This is the floor of a horizontal linear drive and the back of the bridge beam that holds it. Two profile rails, 15 mm wide and 520 mm long, lie on it with centres 88 mm apart. Midway between them runs a ball screw, 35 mm above the rails' seats, whose bearing housing is 90 mm wide; screw, housing and motor take 696 mm in a row. The screw's other end turns in a bearing in an end plate, which two 3 mm dowels place on this part. Two columns meet the back face 302.5 mm either side of mid-length, each with a 5 mm dowel on the centre line, and an 80 x 50 mm tube is screwed on between them and bears the twist. Above the tube, two M4 screws hold a chain guard to the back face, 6 mm below its upper edge: one 220 mm from mid-length, away from the motor, the other 180 mm towards it. Screwed covers close the drive. The motor pushes with up to 1,000 N; screw and rails must run parallel. With a 12 mm end plate and 2.2 mm screw heads at each end it must pass a 732 mm opening in the hood, so this part may be 703 mm long at most. 200 a year.

The section is the same from end to end, so it is an extrusion of 6063-T6, 142 mm wide and sawn to 700 mm. Milling it from plate would mean cutting both raised edges and the rib over the full length.

Parallel running comes from one rib, milled in the same set-up as the rail seats. It stands 2 mm above the floor and is 73 mm wide, so each rail is pressed against one flank. Towards the motor it narrows to a 20 mm tongue that guides the bearing housing. The screw's other end is placed by the end plate's two dowels. Their holes must therefore be set out from the rib and the rail seats, 46 mm either side of the rib's middle and 5 mm below the seats, and not from the extruded edges; only then do rails and screw share one reference.

The floor is 10 mm thick, which gives the M6 screws from columns and tube 10 mm of thread. Edges 16 mm high carry the covers' seam. Two reamed holes slide over the columns' dowels, and M4 threads in both ends take the end plates.

CAD program (FreeCAD, mm):

```python
"""Beam base: origin on the back face, in the middle of its width, at the end away from the motor; y runs along the screw to the motor, z towards the rails, and x points down on the machine."""

import FreeCAD as App
import Part
from FreeCAD import Vector

BACK = Vector(0, 1, 0)
FRONT = Vector(0, -1, 0)
UP = Vector(0, 0, 1)
DOWN = Vector(0, 0, -1)


def both(size, about=0):
    return about - size, about + size


def grid(xs, ys, zs):
    """All points with these coordinates; each is one number or several."""
    xs, ys, zs = (v if isinstance(v, (tuple, list)) else [v] for v in (xs, ys, zs))
    return [(x, y, z) for x in xs for y in ys for z in zs]


def row(count, pitch, about=0):
    return [about + pitch * (k - (count - 1) / 2) for k in range(count)]


def shifted(points, x=0, y=0, z=0):
    return [(p[0] + x, p[1] + y, p[2] + z) for p in points]


PITCH = {4: 0.7}
TAP_DRILL = {4: 3.3}
DOWEL_L = {3: 10, 5: 16}  # ISO 2338 pins; half of each stands in either piece
TIGHT, SLIDING = {d: d - 0.02 for d in DOWEL_L}, {d: d + 0.02 for d in DOWEL_L}  # their reamed holes
TABLE_Z = 650
GUIDE_WIDTH, GUIDE_PITCH, GUIDE_SCREW = 15, 60, 4  # size 15 short
BUFFER_L = 20
DATUM_H, TONGUE_W, TONGUE_LEAD = 2, 20, 12  # one milled rib: both rails lie against its flanks, and the drive block rides on its tongue
BLOCK_L = 74
BLOCK_SCREWS = grid(both(30), (22, 50), 0)

# travel: the working stroke, which the controller keeps; overrun: the free way from each of its ends to the buffers
WIDTH, FLOOR, LENGTH = 142, 10, 700
TRAVEL, OVERRUN, SADDLE_L = 370, 10, 96
RAIL_X, RAIL_L = 44, 520
START = BUFFER_L + OVERRUN + SADDLE_L / 2  # the saddle's middle at the front end of the stroke
MIDDLE = START + TRAVEL / 2
BLOCK_Y = 2 * MIDDLE
DATUM_X = RAIL_X - GUIDE_WIDTH / 2
DATUM_TOP = FLOOR + DATUM_H
RAIL_HOLES = row(round(RAIL_L / GUIDE_PITCH), GUIDE_PITCH)
END_PINS = grid(both(RAIL_X + 2), 0, FLOOR / 2)

BEAM_BACK, BEAM_Z = 165, 966
BEAM_LEFT = -LENGTH / 2
X_SEAT_X = 54
X_RIB_X = 62
X_SEAM = 16
X_BASE_PORTS = grid(both(30), 0, 5)
COLUMN_X = 302.5
COLUMN_NECK = 30  # behind the beam
BEAM_RISE = BEAM_Z - TABLE_Z
COLUMN_BEAM_SCREWS = grid(0, BEAM_BACK + COLUMN_NECK, both(20, BEAM_RISE))
SPINE_T = 50
SPINE_SCREWS = grid([-271 + 105 * k for k in range(6)], BEAM_BACK + SPINE_T, both(30, BEAM_Z))
BEAM_TOP = BEAM_Z + WIDTH / 2
GUARD_SCREWS = grid(row(2, 400, -20), BEAM_BACK, BEAM_TOP - 6)


def prism(points, along):
    return Part.Face(Part.makePolygon([*points, points[0]])).extrude(along)


def symmetric(half):
    return [*half, *[(-u, v) for u, v in reversed(half)]]


def edges_at(shape, **place):
    """The edges whose middle has these coordinates, on either side of x = 0."""
    def fits(c):
        at = {"x": abs(c.x), "y": c.y, "z": c.z}
        return all(abs(at[axis] - value) < 1e-4 for axis, value in place.items())
    return [e for e in shape.Edges if fits(e.CenterOfMass)]


def drill(body, d, points, way, depth):
    return body.cut([Part.makeCylinder(d / 2, depth, Vector(*p), way) for p in points])


def tap(body, m, points, way, depth):
    """Blind threads; the tap drill goes on for three pitches."""
    body = drill(body, m, points, way, depth)
    return drill(body, TAP_DRILL[m], points, way, depth + 3 * PITCH[m])


def tight(body, d, points, way, depth=None):
    """Reamed holes that dowels are pressed into; blind unless a depth is given."""
    return drill(body, TIGHT[d], points, way, depth or DOWEL_L[d] / 2 + 2)


def sliding(body, d, points, way, depth=None):
    """Reamed holes that slide over dowels."""
    return drill(body, SLIDING[d], points, way, depth or DOWEL_L[d] / 2 + 2)


def machine_module_floor(body):
    """The datum rib narrows to the drive block's tongue; the threads of rails and block; the end plate's dowels."""
    step, end, wide = BLOCK_Y - TONGUE_LEAD, BLOCK_Y + BLOCK_L, DATUM_X + 1
    beside = [(wide, step), (TONGUE_W / 2, step), (TONGUE_W / 2, end)]
    corners = symmetric([(wide, LENGTH + 1), *beside])
    waste = prism([Vector(x, y, FLOOR) for x, y in corners], Vector(0, 0, DATUM_H))
    waste = waste.makeFillet(10.5, edges_at(waste, x=TONGUE_W / 2, y=step))
    body = body.cut(waste).removeSplitter()
    body = tight(body, 3, END_PINS, BACK)
    body = drill(body, GUIDE_SCREW, grid(both(RAIL_X), [MIDDLE + y for y in RAIL_HOLES], FLOOR), DOWN, FLOOR)
    return drill(body, 5, shifted(BLOCK_SCREWS, y=BLOCK_Y, z=FLOOR), DOWN, FLOOR)


def x_base_section():
    return symmetric([
        (WIDTH / 2, 0), (WIDTH / 2, X_SEAM), (X_RIB_X, X_SEAM), (X_RIB_X, FLOOR - 1),
        (X_SEAT_X, FLOOR - 1), (X_SEAT_X, FLOOR), (DATUM_X, FLOOR), (DATUM_X, DATUM_TOP),
    ])


def tap_both_ends(body, ports):
    body = tap(body, 4, ports, BACK, 10)
    return tap(body, 4, shifted(ports, y=LENGTH), FRONT, 10)


def make_beam_base():
    base = prism([Vector(x, 0, z) for x, z in x_base_section()], Vector(0, LENGTH, 0))
    base = base.makeFillet(1, edges_at(base, x=WIDTH / 2, z=0))
    base = machine_module_floor(base)
    column_screws = [(BEAM_RISE - z, x - BEAM_LEFT, 0) for x in both(COLUMN_X) for _, _, z in COLUMN_BEAM_SCREWS]
    spine_screws = [(BEAM_Z - z, x - BEAM_LEFT, 0) for x, _, z in SPINE_SCREWS]
    base = drill(base, 6, column_screws + spine_screws, UP, DATUM_TOP)
    base = sliding(base, 5, grid(0, both(COLUMN_X, -BEAM_LEFT), 0), UP, DATUM_TOP)
    base = tap(base, 4, [(BEAM_Z - z, x - BEAM_LEFT, 0) for x, _, z in GUARD_SCREWS], UP, 8)
    base = tap_both_ends(base, X_BASE_PORTS)
    return base.removeSplitter()


result = make_beam_base()
Part.show(result)
```
